The rim covers the edge of a cat toilet's turning bowl and carries a 6 kg tower behind it. Datum: bowl axis, y rearward, z from the floor, mm.

- Stands on the basin's flange: 3 thick, top z 204, radius 240.4, square behind to x ±216, y 350; lugs 14 wide at x ±168.
- Covers teeth of radius 215, top z 198.
- Tower: z 300, x ±216, y 150–352. Pegs Ø12.5 at (−200, 176), (−200, 270). Latches 15 wide: x ±125 behind, −180 in front.
- Passing down: pinion Ø47.5 (−141, 186.5); coupling Ø38 (−70, 252); light guide 12 × 3 (−150, 262).
- Seated: track toe 3 × 14 (134.5, 168); magnet Ø6 × 6 (−153, 232).
- Clear for scoop and air outlet: x −100 to 120 above z 230; for track: to x 190 above z 210. Waste falls at y 230–270 into a hopper: top z 201, open x −30 to 166, y 220–284.
- Side-wall tabs, 14 wide: radius 209.4 at −5°, −45°, −84°; (200, 120); mirrored. Plain tabs, 13.4 wide, down to z 211: radius 237.2–239.6 at −15°, −52°; mirrored. Cat: 111 N.
- Drain hose Ø21: x −128, z 183.
- Wet, detergent. 30,000 yearly.

Spilled granules and water have to run back into the bowl, so a lip hangs 10 mm down inside the bowl's edge. PP stands detergent and bends enough for snaps. It is moulded in one piece with 3 mm walls, so no joint leaks beside the bowl.

Four front catches reach about 1.8 mm under the basin's flange. Each has a window above it, through which the tool shapes the catch without a slide. Behind, two tongues 24 mm wide are freed by slits, so they can flex over the flange's lugs.

The tower's weight shouldn't hang on the deck's skin. Four hollow posts take it straight down to the flange, and two of them receive the tower's pegs. The deck is sunk to z 228 under the scoop and air outlet and to z 207 under the track, with an opening over the hopper. At the back the skirt rises to z 197, which lets the drain hose out.

The model, in FreeCAD:

```python
"""Rim. Covers the bowl's edge and gear, and rises behind it to the deck that carries the tower."""

import math
import FreeCAD as App
import Part
from FreeCAD import Vector

WALL, SKIN = 3, 2.5  # base, bowl and hood; the tower's covers and small mouldings
GAP = 0.3  # between mouldings that don't bear on each other
SHUT_LEAN = 3  # of edges along which the mould's halves shut on each other
GATE_RELIEF = 1  # the depth of a pocket that clears a gate's vestige
BASIN_TOP, BASIN_FLANGE_R = 204, 240.4
RIM_R, RIM_LOW, RIM_TOP, STEP_HALF, STEP_Z = 244.5, 168, 218, 92, BASIN_TOP + WALL
OPENING_R, LIP_Z = 192, 188
HOSE_GAP = [(240, RIM_LOW), (282, 177), (296, 197)]  # the skirt rises at the back to let the drain hose out
CLIP_ANGLES, CLIP_W, CLIP_CATCH = (-15, -52, -128, -165), 14, 1.8
TONGUE_X, TONGUE_W, TONGUE_TOP, LUG_W, LUG_H = (-168, 168), 24, 235, 14, 5.5  # the rim's two rear catches
RIB_ANGLES = (18, 0, -33, -147, 180, 162)
DECK_FLOOR, NOTCH_FLOOR, NOTCH_X = 228, 207, 64
MOUTH = (-14, 160, 225, 274)
PEGS = [(-200, 176), (-200, 270)]
DECK_POSTS = PEGS + [(-200, 320), (200, 320)]
DECK_Z = 300
TOWER_HALF = 216
LEAN = 2.1
FRONT_Y = 150
SEAM_Y = 290
REAR_Y = 352
EDGE_R = 24
RECESS_X0 = -22
RECESS_X1 = 133
FLOOR_Z = 304
LATCH_X, FRONT_LATCH_X, LATCH_W, LATCH_TIP, LATCH_JAW = (-125, 125), -180, 15, 328, (DECK_Z - WALL, FLOOR_Z)
LATCH_AT = [
    *(App.Placement(Vector(x, 0, 0), App.Rotation()) for x in LATCH_X),
    App.Placement(Vector(FRONT_LATCH_X, FRONT_Y + REAR_Y - 0.1, 0), App.Rotation(Vector(0, 0, 1), 180)),
]
DECK_SLOT = (LATCH_JAW[0] - 3.6, LATCH_JAW[0])
TAB_W = 14
TAB_T = 2.4
SIDE_INNER, SIDE_FLAT = 209.4, 200.4  # the side wall's inner face where it stands on the rim
WALL_TABS = [(-84, SIDE_INNER, 0, STEP_Z), *[(a, SIDE_INNER, 0, RIM_TOP) for a in (-45, -5)], (0, SIDE_FLAT, 120, RIM_TOP)]  # angle, place, top of the rim
MODULE = 2.5
RING_TEETH = 170
PINION_TEETH = 17
PINION_ANGLE = 60 * 360 / RING_TEETH
CENTRES = MODULE * (RING_TEETH + PINION_TEETH) / 2
PINION_X, PINION_Y = CENTRES * math.cos(math.radians(PINION_ANGLE)), CENTRES * math.sin(math.radians(PINION_ANGLE))
BARB = 0.24
PUMP_X, PUMP_Y = -70, 252
HOPPER_TOP = 201
PROBE_X = -150
PROBE_Y = 262
PROBE_W = 12
SEAT_X, SEAT_Y, SEAT_LIP = -153, 232, DECK_Z - 1  # the magnet that tells the seat switch that the tower stands on the rim
MAGNET_D, MAGNET_L = 6, 6
TOE_Y, TOE_W = 168, 14  # the track's toe stands in a socket in the rim

XZ = App.Rotation(Vector(1, 0, 0), 90)  # normal -y
YZ = App.Rotation(Vector(1, 1, 1), 120)  # normal +x


def slope(degrees):
    return math.tan(math.radians(degrees))


def turn(shape, angle):
    """A copy turned about z."""
    return shape.rotated(Vector(0, 0, 0), Vector(0, 0, 1), angle)


def rectangle(z, x0, x1, y0, y1, r):
    """The outline of a level rectangle with corner radius r."""
    if r <= 0:
        return Part.makePolygon([Vector(x, y, z) for x, y in ((x0, y0), (x1, y0), (x1, y1), (x0, y1), (x0, y0))])
    centres = ((x0 + r, y0 + r, 180), (x1 - r, y0 + r, 270), (x1 - r, y1 - r, 0), (x0 + r, y1 - r, 90))
    arcs = [Part.makeCircle(r, Vector(x, y, z), Vector(0, 0, 1), a, a + 90) for x, y, a in centres]
    edges = []
    for arc, following in zip(arcs, arcs[1:] + arcs[:1]):
        edges += [arc, Part.makeLine(arc.Vertexes[-1].Point, following.Vertexes[0].Point)]
    return Part.Wire(edges)


def tapered(levels):
    """A body through rounded rectangles (z, x0, x1, y0, y1, corner radius)."""
    return Part.makeLoft([rectangle(*level) for level in levels], True, True)


def block(x0, x1, y0, y1, z0, z1, r=0, draft=0):
    """A block with these sizes at z0, whose sides lean in toward z1."""
    s = abs(z1 - z0) * slope(draft)
    return tapered([(z0, x0, x1, y0, y1, r), (z1, x0 + s, x1 - s, y0 + s, y1 - s, r and r - s)])


def pin(x, y, z0, z1, d, draft=0):
    """A round pin of diameter d at z0 that narrows toward z1."""
    base, axis, length = Vector(x, y, z0), Vector(0, 0, math.copysign(1, z1 - z0)), abs(z1 - z0)
    if draft:
        return Part.makeCone(d / 2, d / 2 - length * slope(draft), length, base, axis)
    return Part.makeCylinder(d / 2, length, base, axis)


def turned(profile):
    """A body of revolution about z through (radius, height) points."""
    points = [Vector(x, 0, z) for x, z in profile]
    return Part.Face(Part.makePolygon(points + points[:1])).revolve(Vector(0, 0, 0), Vector(0, 0, 1), 360)


def prism(plane, outline, start, end):
    """An outline on a plane, drawn along its normal."""
    points = [plane.multVec(Vector(u, v, start)) for u, v in outline]
    return Part.Face(Part.makePolygon(points + points[:1])).extrude(plane.multVec(Vector(0, 0, end - start)))


def half_width(z):
    return TOWER_HALF - (z - DECK_Z) * slope(LEAN)


def flanks(y0, y1, z0, z1, t=0, r=0):
    """The room between the tower's two leaning sides, less t."""
    return tapered([(z, t - half_width(z), half_width(z) - t, y0, y1 - (z - DECK_Z) * slope(1) * bool(r), r) for z in (z0, z1)])


def pocket(x0, x1, y0, y1, floor, t, r=8):
    """A drafted hollow in the rim's deck, grown by t."""
    return block(x0 - t, x1 + t, y0 - t, y1 + t, floor - t, DECK_Z + 5, r + t, -1.5)


def rim_body(t=0):
    low = RIM_LOW - t
    # the ring's seam is turned to the back, where the deck swallows it
    ring = turn(Part.makeCone(RIM_R - t, RIM_R - 0.9 - t, RIM_TOP - RIM_LOW, Vector(0, 0, low)), 90)
    ring = ring.makeFillet(4 - t, [e for e in ring.Edges if e.CenterOfMass.z > RIM_TOP - t - 0.1])
    front = prism(YZ, [(-1, RIM_TOP - t), (FRONT_Y - 1.5 + t, RIM_TOP - t), (FRONT_Y + t, DECK_Z + 1), (-1, DECK_Z + 1)], -250, 250)
    deck = flanks(0, REAR_Y - t, low, DECK_Z - t, t, EDGE_R - t).cut(front)
    body = ring.fuse(deck).removeSplitter()
    # the bowl's opening, with a lip that hangs inside the bowl's edge
    body = body.cut(turned([(0, 160), (OPENING_R - 2.8 + t, 160), (OPENING_R + 3 + t, RIM_TOP + 2), (OPENING_R + 7 + t, DECK_Z + 5), (0, DECK_Z + 5)]))
    step = STEP_Z - t
    body = body.cut(prism(XZ, [(-STEP_HALF - t / 3, step), (STEP_HALF + t / 3, step), (STEP_HALF + 20 + t / 3, step + 14), (-STEP_HALF - 20 - t / 3, step + 14)], 100, 260))
    # hollows for the scoop, its rod and track, and the dryer's outlet; the hopper's mouth
    body = body.cut([pocket(RECESS_X0 + 2, 120, 100, 280, DECK_FLOOR, t), pocket(-106, 10, 100, 219, DECK_FLOOR, t), pocket(NOTCH_X, 195, 134, 280, NOTCH_FLOOR, t)]).removeSplitter()
    body = body.cut(block(MOUTH[0] - t, MOUTH[1] + t, MOUTH[2] - t, MOUTH[3] + t, 190, DECK_FLOOR + 2, 20 + t, -1.5))
    return body.removeSplitter()


def clip_windows(z0=BASIN_TOP - WALL):
    """The windows over the rim's catches, which also take the side walls' plain tabs."""
    rise, inner, outer, half = RIM_TOP + 2 - z0, BASIN_FLANGE_R - 3.8, BASIN_FLANGE_R + 0.4, CLIP_W / 2 - 0.7
    lean = rise * slope(SHUT_LEAN)
    window = tapered([(z0, inner, outer, -half, half, 0), (z0 + rise, inner - lean, outer + rise * slope(0.7), -half - lean, half + lean, 0)])
    return [turn(window, a) for a in CLIP_ANGLES]


def latch_windows(z0, z1, y1=REAR_Y + 1):
    """The slots through which the latches' legs go in: two behind, and the last in front."""
    window = block(-LATCH_W / 2 - GAP, LATCH_W / 2 + GAP, REAR_Y - WALL - 1, y1, z0, z1)
    return [window.transformed(at.toMatrix()) for at in LATCH_AT]


def tongue_cuts(y1=REAR_Y + 4):
    """The window and the two slits of each rear catch."""
    cuts = []
    for x in TONGUE_X:
        cuts.append(block(x - LUG_W / 2 - 1, x + LUG_W / 2 + 1, REAR_Y - WALL - 1, y1, BASIN_TOP - WALL - 0.05, BASIN_TOP - WALL + LUG_H))
        cuts += [block(edge - 1, edge + 1, REAR_Y - WALL - 1, y1, HOSE_GAP[-1][1] - 1, TONGUE_TOP) for edge in (x - TONGUE_W / 2 - 1, x + TONGUE_W / 2 + 1)]
    return cuts


def toe_socket(t, z0, z1, draft):
    return block(RECESS_X1 - t, RECESS_X1 + WALL + t, TOE_Y - TOE_W / 2 - t, TOE_Y + TOE_W / 2 + t, z0, z1, 0, draft)


def rim_slots():
    """For the side walls' barbed tabs and the light guide, and the magnet's seat behind its lip."""
    tabs = []
    for a, x, y, top in WALL_TABS:
        y0, y1, z0, z1 = y - TAB_W / 2 - GAP, y + TAB_W / 2 + GAP, top - WALL - 0.5, top + 0.5
        tabs.append(turn(block(x - 0.1, x + TAB_T + 1.4, y0, y1, z0, z1), a))
        tabs.append(turn(block(-x - TAB_T - 1.4, -x + 0.1, y0, y1, z0, z1), -a))
    probe = block(PROBE_X - PROBE_W / 2 - 0.15, PROBE_X + PROBE_W / 2 + 0.15, PROBE_Y - WALL / 2 - 0.15, PROBE_Y + WALL / 2 + 0.15, DECK_Z - 20, DECK_Z + 1, 0, -0.6)
    magnet = pin(SEAT_X, SEAT_Y, SEAT_LIP + 0.05, SEAT_LIP - MAGNET_L, MAGNET_D + 0.12, 0.5).fuse(pin(SEAT_X, SEAT_Y, SEAT_LIP, DECK_Z + 1, MAGNET_D + 0.12 - 2 * BARB, -20))
    return [*tabs, probe, magnet]


def rim_reliefs(reach=370):
    """Cut from the rim's underside: under the lip, over the hopper's mouth, and the gap for the drain hose."""
    low = RIM_LOW - 18
    hose_gap = prism(YZ, [*HOSE_GAP, (reach, HOSE_GAP[-1][1]), (reach, low), (HOSE_GAP[0][0], low)], -reach, reach)
    return [pin(0, 0, low, LIP_Z, 2 * OPENING_R + 20), block(-40, 180, 210, 290, low, HOPPER_TOP - 4), hose_gap]


rim = rim_body()
rim = rim.cut(rim_body(WALL)).removeSplitter()
rim = rim.cut(rim_reliefs()).removeSplitter()
rib = block(230, RIM_R - 2, -1.1, 1.1, RIM_TOP - 2, BASIN_TOP, 0, 1)
rim = rim.fuse([turn(rib, a) for a in RIB_ANGLES]).removeSplitter()
catch, under = BASIN_FLANGE_R - CLIP_CATCH, BASIN_TOP - WALL
clip = prism(XZ, [(catch, under), (catch, under - 1), (BASIN_FLANGE_R + 0.9, under - 11), (BASIN_FLANGE_R + 1.8, under - 11), (BASIN_FLANGE_R + 1.8, under)], 1 - CLIP_W / 2, CLIP_W / 2 - 1)
rim = rim.fuse([turn(clip, a) for a in CLIP_ANGLES]).removeSplitter()
rim = rim.cut(clip_windows()).removeSplitter()
# hollow posts carry the deck down to the basin's flange
rim = rim.fuse([pin(x, y, DECK_Z - 1, BASIN_TOP, 18, 1) for x, y in DECK_POSTS]).removeSplitter()
rim = rim.cut([pin(x, y, DECK_Z + 1, BASIN_TOP + SKIN, 13, 1) for x, y in DECK_POSTS])
rim = rim.cut([pin(x, y, DECK_Z - 5, DECK_Z + 1, d) for x, y, d in ((PINION_X, PINION_Y, 51), (PUMP_X, PUMP_Y, 44))])
rim = rim.fuse([block(PROBE_X - 8.8, PROBE_X + 8.8, PROBE_Y - 4.3, PROBE_Y + 4.3, DECK_Z - 1, DECK_Z - 20, 2, 0.6), pin(SEAT_X, SEAT_Y, DECK_Z - 1, SEAT_LIP - MAGNET_L - 2, MAGNET_D + 4.5, 1)]).removeSplitter()
rim = rim.fuse(toe_socket(2.6, NOTCH_FLOOR - 1, NOTCH_FLOOR + 9, 1)).removeSplitter()
rim = rim.cut([toe_socket(0.15, NOTCH_FLOOR, NOTCH_FLOOR + 10, -0.6), toe_socket(0.15, NOTCH_FLOOR + 6, NOTCH_FLOOR + 10, -22)])
rim = rim.cut(latch_windows(*DECK_SLOT) + tongue_cuts() + rim_slots()).removeSplitter()
tip = block(-LATCH_W / 2 - GAP, LATCH_W / 2 + GAP, LATCH_TIP - 1, LATCH_TIP + 6, DECK_Z - 5, DECK_Z + 1)
rim = rim.cut([tip.transformed(at.toMatrix()) for at in LATCH_AT])
rim = rim.cut(block(-8, 8, SEAM_Y - 2, SEAM_Y + 5, DECK_Z - GATE_RELIEF, DECK_Z + 1, 1.5, -10))  # clears the rear cover's gate

result = rim.removeSplitter()
Part.show(result)
```
